- The rotating housing of a drone's outrunner motor: it carries the magnets and drives the propeller.
- Datum: rotor axis, z 0 on the top of the fixed pod, which is 74 mm across.
- Magnet ring: 69 mm outside, z 3 to 23 mm. It runs 0.5 mm from the stator.
- Fixed windings reach z 24.8 mm, out to 28.5 mm radius, and need cooling air.
- Shaft: 12.54 mm land; the underside of its larger head is at z 31 mm.
- Propeller hub: seats at z 31 mm, 58 × 35 mm, with four M3 screws at (±5.5, ±10.5) that reach 4 mm below the seat.
- Peak 3.4 N·m and 118 N of lift at 6,500 rpm.
- Outdoors, in pesticide mist.
- Make 1,800 a year.

With a 0.5 mm air gap, the magnet bore and the shaft bore must be true to each other. Both open downward, so they can be turned in one chucking. I turn the bell from 6061-T6 bar, which needs no tool, and anodise it.

It is 72 mm across and starts 1 mm above the pod. The 69.06 mm bore leaves a wall of about 1.5 mm round the bonded magnet ring, and a step at z 23 mm stops the ring. The ceiling, at z 26 mm, clears the windings by 1.2 mm.

The top is 5 mm thick, so the hub's screws find 4 mm of thread. Peak torque loads each with 3.4 N·m / (4 × 11.9 mm) = 72 N. The 12.5 mm bore is a press fit on the shaft, and the shaft's head takes the lift.

Six 8 mm holes vent the windings. The hub covers two of them and overlaps the edges of the others. Two shallow grooves run round the outside.

The model, in build123d:

```python
"""Motor bell. Here z = 0 lies 14 mm below the pod's top, so heights are 14 mm more than in the brief."""

from build123d import *

LEAD_IN = 0.3
FLUX_D = 69
FLUX_Z = (17, 37)
BELL_D, BELL_BOTTOM, BELL_CEILING, BELL_TOP = 72, 15, 40, 45
BELL_VENTS, VENT_D, VENT_R = 6, 8, 22
SEAT_D = 12.5
HUB_SCREWS = [(x, y) for x in (-5.5, 5.5) for y in (-10.5, 10.5)]
BASE = (Align.CENTER, Align.CENTER, Align.MIN)


def outline(points, plane=Plane.XY, radius=0):
    """A closed polygon on a plane, its corners rounded if a radius is given."""
    points = [tuple(p) for p in points]
    if sum(a[0] * b[1] - b[0] * a[1] for a, b in zip(points, points[1:] + points[:1])) < 0:
        points.reverse()
    with BuildSketch(plane) as sketch:
        Polygon(*points, align=None)
        if radius:
            fillet(sketch.vertices(), radius)
    return sketch.sketch


BELL_GROOVES = (35, 38)
BELL_BORE = FLUX_D + 0.06
BELL_INSIDE = [(BELL_BORE / 2 + 0.4, BELL_BOTTOM), (BELL_BORE / 2, BELL_BOTTOM + 0.4), (BELL_BORE / 2, FLUX_Z[1]), (FLUX_D / 2 - 1.5, FLUX_Z[1]), (FLUX_D / 2 - 1.5, BELL_CEILING), (SEAT_D / 2, BELL_CEILING)]

r = BELL_D / 2
with BuildPart() as part:
    revolve(outline([*BELL_INSIDE, (SEAT_D / 2, BELL_TOP - 0.4), (SEAT_D / 2 + 0.4, BELL_TOP), (r - 1.5, BELL_TOP), (r, BELL_TOP - 1.5), (r, BELL_BOTTOM + LEAD_IN), (r - LEAD_IN, BELL_BOTTOM)], Plane.XZ))
    for z in BELL_GROOVES:
        revolve(outline([(r - 0.4, z), (r, z), (r, z + 1), (r - 0.4, z + 1)], Plane.XZ), mode=Mode.SUBTRACT)
    with Locations(*HUB_SCREWS):
        Cylinder(1.5, BELL_TOP, align=BASE, mode=Mode.SUBTRACT)
    with PolarLocations(VENT_R, BELL_VENTS):
        Cylinder(VENT_D / 2, BELL_TOP, align=BASE, mode=Mode.SUBTRACT)

result = part.part
```
